- Carries everything in a 150 g two-wheeled combat robot with a spinning bar; one a year.
- Millimetres: x from centre, y back from front wall, z from underside.
- Weapon motor: axis y −78; four M3 screws on a 16 × 19 cross turned 45°, heads 1.65 high, over a 1 mm backing plate (14 disc, 7.6 arms). Shaft relief 7.5.
- Bar: sweeps radius 76.1, 21 above the motor's seat; 3 mm locking pin 18.4 from the axis.
- Gearmotors: 10 × 12 upright, 24 long; shafts y 9.5, z 13.2; faces x ±52.4; M1.6 screws 9 apart, boss 4. Tyres 36.
- Battery 35 × 20 × 13 at (−25.6, 27.5), on 1.5 foam squeezed by 0.4, with 8 mm strap.
- Board 46 × 16 × 0.8 at (22, 44.6, 9.2); 2.2 thread-forming screws (2.5, 39.6), (42, 45.6).
- Receiver 23 × 12 at (−20, 46.4).
- Weapon controller 12 × 22 × 3.8, y −19.
- Rear wall, x and z: key (25.5, 14.4), lamp (13.5, 12).
- Wiring reaches z 21.8; removable lid above, held by 2.2 thread-forming screws in its corners.
- Takes every weapon hit.

Mass and weapon hits decide this part. One piece in PA12, powder printed floor down, saves joints and gives in a blow instead of snapping.

- **Frame:** three struts, 3 thick, reach the nose. Two 1.4 ribs beside the controller's channel deepen the middle strut to as much as 9.4 and run to the rear wall, so a hit is less likely to fold the nose up.
- **Front wall:** hollowed to a radius of 83 about the weapon axis. That leaves 6.9 to the bar; a flat wall leaves 1.9.
- **Box:** walls 1.2, floor 0.8. These are no armour, so the battery gets its own bay, 9.4 or more inside the outer side faces.
- **Gearmotors:** each slides outward into a sleeve that keeps wires off the gears; a fork carries its tail.
- **Board:** slides into two grooved blocks and sits on two posts.
- **Nose:** a pocket takes the backing plate flush. A dome 2.5 high keeps the 1.65 screw heads off the floor. A 2.9 hole grips the locking pin.

CAD program (FreeCAD, mm):

```python
"""Chassis."""

import math
import FreeCAD as App
import Part
from FreeCAD import Vector

BOX_W, BOX_D, WALL_H = 108, 54, 22.4
WALL, FLOOR, RIB_T = 1.2, 0.8, 1
SWEEP_R, BLEND_R = 83, 15  # hollow in the front wall, about the weapon axis, and its blend into the flats
SLOT_W, SLOT_TOP, SLOT_FLARE_Z, SLOT_R = 6.5, 11, 12, 3  # way for the weapon leads
LID_T = 2
LID_INSET = 2.3
LID_HOLES = [(side * (BOX_W / 2 - LID_INSET), y) for side in (1, -1) for y in (LID_INSET, BOX_D - LID_INSET)]
PILOT_D = 1.75
BOSS_D = 4.6
LID_PILOT = 9
BOARD_PILOT = 6.5
POST_D = 4
LEAD_IN = 0.3
FRAME_T, NOSE_Y, NOSE_W, NOSE_R = 3, -94, 19, 4
STRUT_W, SPINE_W, WINDOW_R = 8.5, 18, 3.5
WEAPON_Y = -78
TROUGH_W, TROUGH_Z, TROUGH_Y, TROUGH_RAMP = 12.4, 1.2, (-44, 0), 6  # the centre strut is a channel, which holds the weapon controller under a wrap of tape
KEEL_T, KEEL_H = 1.4, 2.2  # the channel's two ribs run on to the rear wall, so that a hit is less likely to fold the nose up and the bar into the box
KEEL_TOP = [(-46, FRAME_T), (-22, 6.6), (26, 6.6), (BOX_D - WALL, 2.4)]  # y and z along the top of each rib
KEEL_UNDER = [(-67, 0), (-63, -1.8), (-30, -KEEL_H), (-15, -KEEL_H), (4, -3), (14, -3), (46, 0)]  # and along its underside
WEAPON_HOLE = 3.4  # for the motor's M3 screws
PLATE_T, PLATE_D, PLATE_ARM, PLATE_R, PLATE_PLAY = 1, 14, 7.6, 1, 0.2  # spreads the load of those screws under the nose
SKID_Y, SKID_H, SKID_R = -89.5, 2.5, 4  # dome under the nose, the robot's third foot
LOCK_HOLE, LOCK_TURN = 2.9, 145  # grips the 3 mm pin that locks the bar by its first square window outside the arena
AXLE_Y, AXLE_Z = 9.5, 13.2
N20_W = 12
N20_H = 10
N20_GEARS = 9
N20_SHAFT = 3
N20_APART = 9
MOTOR_SEAT, BOSS_HOLE, FACE_HOLE = 1.6, 4.2, 1.9  # side wall under the gearbox, with its holes for the N20's boss and screws
MOTOR_X = BOX_W / 2 - MOTOR_SEAT
CRADLE_W, CRADLE_TOP, CRADLE_X = N20_H + 0.4, AXLE_Z + N20_W / 2 + 0.2, 31
SLEEVE_L, SLEEVE_SLIT = N20_GEARS + 0.5, N20_SHAFT + 0.4  # the shaft drops through the slit
BASE_TURN = 45
BASE_HOLES = [(8, 0), (-8, 0), (0, 9.5), (0, -9.5)]  # M3 on the 16 x 19 cross of drone motors
RELIEF_D = 7.5
ARM_OFF = 2.5
FIRST_SQUARE = 18.25
BOARD_D = 16
BOARD_T = 0.8
BOARD_PLAY = 0.2
BOARD_AT = (22, BOX_D - WALL - BOARD_PLAY - BOARD_D / 2, 9.2)
BOARD_HOLES = [(-19.5, -5), (20, 1)]
BOARD_CLIPS, CLIP_W, CLIP_LAP = (-13.5, 17), 3, 1.2  # grooved blocks on the rear wall, into which the board slides
SWITCH_AT = (3.5, -1.6)
SWITCH_AXIS_Z = 4.4
LAMP_AT = (-8.5, 5)
LAMP_Z = 2
KEY_HOLE, LAMP_HOLE = 3.4, 3.3
BATTERY_SIZE, BATTERY_Y = (35, 20, 13), 27.5
BAY_PLAY, BAY_H, BAY_FLOOR = 0.5, 13, 1.2
BAY_SIZE = (BATTERY_SIZE[0] + 2 * BAY_PLAY, BATTERY_SIZE[1] + 2 * BAY_PLAY)
BATTERY_AT = (-TROUGH_W / 2 - KEEL_T - BAY_SIZE[0] / 2, BATTERY_Y)
PAD_T = 1.5
PAD_SQUEEZE = 0.4
BATTERY_Z = BAY_FLOOR + PAD_T - PAD_SQUEEZE
STRAP_W = 8
STRAP_Z = BATTERY_Z - 0.1
RECEIVER_SIZE, RECEIVER_AT, NEST_PLAY = (23, 12, 2.6), (-20, 46.4), 0.25
X, Y, Z = Vector(1, 0, 0), Vector(0, 1, 0), Vector(0, 0, 1)


def turned(x, y, degrees):
    a = math.radians(degrees)
    return x * math.cos(a) - y * math.sin(a), x * math.sin(a) + y * math.cos(a)


def on_board(x, y, z=0):
    """A point over the board's top face, in chassis coordinates."""
    return BOARD_AT[0] + x, BOARD_AT[1] + y, BOARD_AT[2] + BOARD_T + z


WEAPON_SCREWS = [(u, WEAPON_Y + v) for u, v in (turned(x, y, BASE_TURN) for x, y in BASE_HOLES)]


def box(x, y, z, length, width, height):
    """A box that stands on z, centred on x and y."""
    return Part.makeBox(length, width, height, Vector(x - length / 2, y - width / 2, z))


def hole(at, direction, diameter, depth):
    """A cutter for a round hole with its lead-in."""
    r = diameter / 2
    return Part.makeCylinder(r, depth, at, direction).fuse(Part.makeCone(r + LEAD_IN, r, LEAD_IN, at, direction))


def profile(points, rounds=None):
    """The face between these corners; rounds gives the radius of each rounded one by its index."""
    rounds = rounds or {}
    corners = []
    for i, p in enumerate(points):
        if i not in rounds:
            corners.append([p])
            continue
        r = rounds[i]
        a = (points[i - 1] - p).normalize()
        b = (points[(i + 1) % len(points)] - p).normalize()
        half = a.getAngle(b) / 2
        middle = p + (a + b).normalize() * (r / math.sin(half) - r)
        corners.append([p + a * (r / math.tan(half)), middle, p + b * (r / math.tan(half))])
    edges = []
    for i, corner in enumerate(corners):
        edges.append(Part.LineSegment(corners[i - 1][-1], corner[0]).toShape())
        if len(corner) == 3:
            edges.append(Part.Arc(*corner).toShape())
    return Part.Face(Part.Wire(edges))


def box_outline(wall=0):
    """The box's plan, or the room inside a wall of that thickness."""
    x, r = BOX_W / 2 - wall, BLEND_R - wall
    centre = Vector(math.sqrt((SWEEP_R + BLEND_R) ** 2 - (BLEND_R - WEAPON_Y) ** 2), BLEND_R, 0)
    inward = (Vector(0, WEAPON_Y, 0) - centre).normalize()
    right = [centre - Y * r, centre + (inward - Y).normalize() * r, centre + inward * r]
    left = [Vector(-p.x, p.y, 0) for p in reversed(right)]
    top = Vector(0, WEAPON_Y + SWEEP_R + wall, 0)
    arcs = [Part.Arc(*right), Part.Arc(right[-1], top, left[0]), Part.Arc(*left)]
    flats = Part.makePolygon([left[-1], Vector(-x, wall, 0), Vector(-x, BOX_D - wall, 0),
                              Vector(x, BOX_D - wall, 0), Vector(x, wall, 0), right[0]])
    return Part.Face(Part.Wire([arc.toShape() for arc in arcs] + flats.Edges))


def frame_outline():
    lean = math.atan2((BOX_W - NOSE_W) / 2, -NOSE_Y)
    corner = BOX_W / 2 - STRUT_W / math.cos(lean)
    window = profile([Vector(SPINE_W / 2, 0, 0), Vector(SPINE_W / 2, (SPINE_W / 2 - corner) / math.tan(lean), 0), Vector(corner, 0, 0)],
                     {0: WINDOW_R, 1: WINDOW_R, 2: WINDOW_R})
    frame = profile([Vector(-BOX_W / 2, 0, 0), Vector(-NOSE_W / 2, NOSE_Y, 0), Vector(NOSE_W / 2, NOSE_Y, 0),
                     Vector(BOX_W / 2, 0, 0), Vector(BOX_W / 2, BOX_D, 0), Vector(-BOX_W / 2, BOX_D, 0)],
                    {1: NOSE_R, 2: NOSE_R})
    return frame.cut([window, window.mirror(Vector(), X)])


def plate_body(play=0):
    """A disc with an arm to each of the weapon motor's screws, in the motor's coordinates."""
    arms = []
    for x, y in BASE_HOLES[::2]:
        end = Vector(x, y, 0)
        along = Vector(x, y, 0).normalize() * (PLATE_ARM / 2 + play)
        across = Vector(-along.y, along.x, 0)
        slot = Part.Wire([
            Part.Arc(end - across, end + along, end + across).toShape(),
            Part.LineSegment(end + across, across - end).toShape(),
            Part.Arc(across - end, Vector() - end - along, Vector() - end - across).toShape(),
            Part.LineSegment(Vector() - end - across, end - across).toShape(),
        ])
        arms.append(Part.Face(slot).extrude(Z * PLATE_T))
    body = Part.makeCylinder(PLATE_D / 2 + play, PLATE_T).fuse(arms).removeSplitter()
    corners = [e for e in body.Edges
               if math.isclose(math.hypot(e.CenterOfMass.x, e.CenterOfMass.y), PLATE_D / 2 + play, abs_tol=0.01)]
    return body.makeFillet(PLATE_R - play, corners)


def keel_ribs():
    points = [*KEEL_UNDER, (KEEL_TOP[-1][0], 0), *KEEL_TOP[::-1], (KEEL_UNDER[0][0], FRAME_T)]
    rib = profile([Vector(TROUGH_W / 2, y, z) for y, z in points]).extrude(X * KEEL_T)
    return [rib, rib.mirror(Vector(), X)]


frame, outline, inside, ribs, plate = frame_outline(), box_outline(), box_outline(WALL), keel_ribs(), plate_body(PLATE_PLAY)
chassis = frame.extrude(Z * FRAME_T).fuse(outline.extrude(Z * WALL_H)).removeSplitter()
posts = [box(x, y, WALL_H - LID_PILOT - WALL, BOSS_D, POST_D, WALL_H) for x, y in LID_HOLES]  # corner posts for the lid screws; they end under their pilots
room = inside.translated(Z * FLOOR).extrude(Z * WALL_H).cut(posts)
chassis = chassis.cut(room)
half = [(SLOT_W / 2, FRAME_T), (SLOT_W / 2, SLOT_FLARE_Z), (SLOT_TOP / 2, WALL_H), (SLOT_TOP, WALL_H), (SLOT_TOP, WALL_H + LID_T)]
slot = profile([Vector(x, 0, z) for x, z in half] + [Vector(-x, 0, z) for x, z in reversed(half)],
               {1: SLOT_R, 2: SLOT_R, 7: SLOT_R, 8: SLOT_R})
chassis = chassis.cut(slot.extrude(Y * AXLE_Y))

# Centre strut: a channel between two ribs
trough = profile([Vector(-TROUGH_W / 2, y, z) for y, z in (
    (TROUGH_Y[0], FRAME_T), (TROUGH_Y[0] + TROUGH_RAMP, TROUGH_Z), (TROUGH_Y[1] - TROUGH_RAMP, TROUGH_Z), (TROUGH_Y[1], FRAME_T))])
chassis = chassis.cut(trough.extrude(X * TROUGH_W))
chassis = chassis.fuse(ribs).removeSplitter()

# Gearmotor cradles: the sleeve with its saddle, the fork, and a seat on the wall
for side in (1, -1):
    sleeve_x = side * (MOTOR_X - SLEEVE_L / 2)
    sleeve = box(sleeve_x, AXLE_Y, 0, SLEEVE_L, CRADLE_W + 2 * RIB_T, CRADLE_TOP + RIB_T).cut([
        box(sleeve_x, AXLE_Y, 0, SLEEVE_L, CRADLE_W, CRADLE_TOP),
        box(sleeve_x, AXLE_Y, 0, SLEEVE_L, SLEEVE_SLIT, WALL_H),
    ])
    cradle = [sleeve]
    for x in (MOTOR_X - SLEEVE_L + RIB_T / 2, CRADLE_X):
        cradle.append(box(side * x, AXLE_Y, 0, RIB_T, CRADLE_W, AXLE_Z - N20_W / 2))
    for y in (-1, 1):
        cradle.append(box(side * CRADLE_X, AXLE_Y + y * (CRADLE_W + RIB_T) / 2, 0, RIB_T, RIB_T, AXLE_Z))
    cradle.append(box(side * (MOTOR_X + MOTOR_SEAT / 2), AXLE_Y, 0, MOTOR_SEAT, CRADLE_W + 2 * RIB_T, WALL_H))
    chassis = chassis.fuse(cradle).removeSplitter()
    seat = Vector(side * MOTOR_X, AXLE_Y, AXLE_Z)
    holes = [hole(seat, X * side, BOSS_HOLE, MOTOR_SEAT + 1)]
    for z in (-N20_APART / 2, N20_APART / 2):
        holes.append(Part.makeCylinder(FACE_HOLE / 2, MOTOR_SEAT, seat + Z * z, X * side))
    chassis = chassis.cut(holes)

# Battery bay, with the slots for its strap
chassis = chassis.fuse(box(*BATTERY_AT, 0, BAY_SIZE[0] + 2 * RIB_T, BAY_SIZE[1] + 2 * RIB_T, BAY_H)).removeSplitter()
chassis = chassis.cut([
    box(*BATTERY_AT, BAY_FLOOR, *BAY_SIZE, BAY_H),
    box(*BATTERY_AT, BAY_FLOOR, STRAP_W + 2 * BAY_PLAY, BAY_SIZE[1] + 2 * RIB_T, STRAP_Z - BAY_FLOOR),
])

# Posts and grooved blocks for the board, nest for the receiver
holders = [Part.makeCylinder(BOSS_D / 2, BOARD_AT[2], Vector(*on_board(*p)[:2], 0)) for p in BOARD_HOLES]
under, over = BOARD_AT[2], BOARD_AT[2] + BOARD_T + BOARD_PLAY
for x in BOARD_CLIPS:
    for points in (
        [(0, under), (0, under - 2 * RIB_T), (CLIP_LAP, under - RIB_T), (CLIP_LAP, under - LEAD_IN), (CLIP_LAP - LEAD_IN, under)],
        [(0, over), (CLIP_LAP - LEAD_IN, over), (CLIP_LAP, over + LEAD_IN), (CLIP_LAP, over + RIB_T), (0, over + 2 * RIB_T)],
    ):
        clip = profile([Vector(on_board(x, 0)[0] - CLIP_W / 2, BOX_D - WALL - lap, z) for lap, z in points])
        holders.append(clip.extrude(X * CLIP_W))
for side in (1, -1):
    holders.append(box(RECEIVER_AT[0] + side * (RECEIVER_SIZE[0] + 2 * NEST_PLAY + RIB_T) / 2, BOX_D - WALL - RECEIVER_SIZE[1] / 2, 0,
                       RIB_T, RECEIVER_SIZE[1], FLOOR + RIB_T))
chassis = chassis.fuse(holders).removeSplitter()

# Lead-ins at the mouths of bay and sleeves
mouths = [(Vector(*BATTERY_AT, BAY_H), Z * -1, X, Y, BAY_SIZE)]
mouths += [(Vector(side * (MOTOR_X - SLEEVE_L), AXLE_Y, AXLE_Z), X * side, Y, Z, (CRADLE_W, N20_W)) for side in (1, -1)]
for mouth, inward, u, v, size in mouths:
    rings = []
    for at, wider in ((mouth, LEAD_IN), (mouth + inward * LEAD_IN, 0)):
        rings.append(Part.makePolygon([at + u * (i * (size[0] / 2 + wider)) + v * (j * (size[1] / 2 + wider))
                                       for i, j in ((-1, -1), (1, -1), (1, 1), (-1, 1), (-1, -1))]))
    chassis = chassis.cut(Part.makeLoft(rings, True, True))

# Pilot holes, each with its lead-in
pilots = [((x, y, WALL_H), LID_PILOT) for x, y in LID_HOLES] + [(on_board(x, y, -BOARD_T), BOARD_PILOT) for x, y in BOARD_HOLES]
chassis = chassis.cut([hole(Vector(*at), Z * -1, PILOT_D, depth) for at, depth in pilots])

# Nose: the weapon motor's seat with the plate's pocket under it, the socket of the weapon lock, and the skid
lock_x, lock_y = turned(math.hypot(FIRST_SQUARE, ARM_OFF), 0, LOCK_TURN)
holes = [Part.makeCylinder(WEAPON_HOLE / 2, FRAME_T, Vector(x, y, 0)) for x, y in WEAPON_SCREWS]
holes.append(Part.makeCylinder(RELIEF_D / 2, FRAME_T, Vector(0, WEAPON_Y, 0)))
holes.append(Part.makeCylinder(LOCK_HOLE / 2, FRAME_T, Vector(lock_x, WEAPON_Y + lock_y, 0)))
chassis = chassis.cut(holes)
chassis = chassis.cut(plate.rotated(Vector(), Z, BASE_TURN).translated(Vector(0, WEAPON_Y, 0)))
skid = Part.makeSphere(SKID_R, Vector(0, SKID_Y, SKID_R - SKID_H), Z, -90, math.degrees(math.asin((SKID_H - SKID_R) / SKID_R)), 360)
chassis = chassis.fuse(skid).removeSplitter()

# The hex key and the lamp pass the rear wall, outside the bar's sweep
for at, z, d in ((SWITCH_AT, SWITCH_AXIS_Z, KEY_HOLE), (LAMP_AT, LAMP_Z, LAMP_HOLE)):
    x, _, height = on_board(*at, z)
    chassis = chassis.cut(hole(Vector(x, BOX_D - WALL, height), Y, d, WALL))

result = chassis
Part.show(result)
```
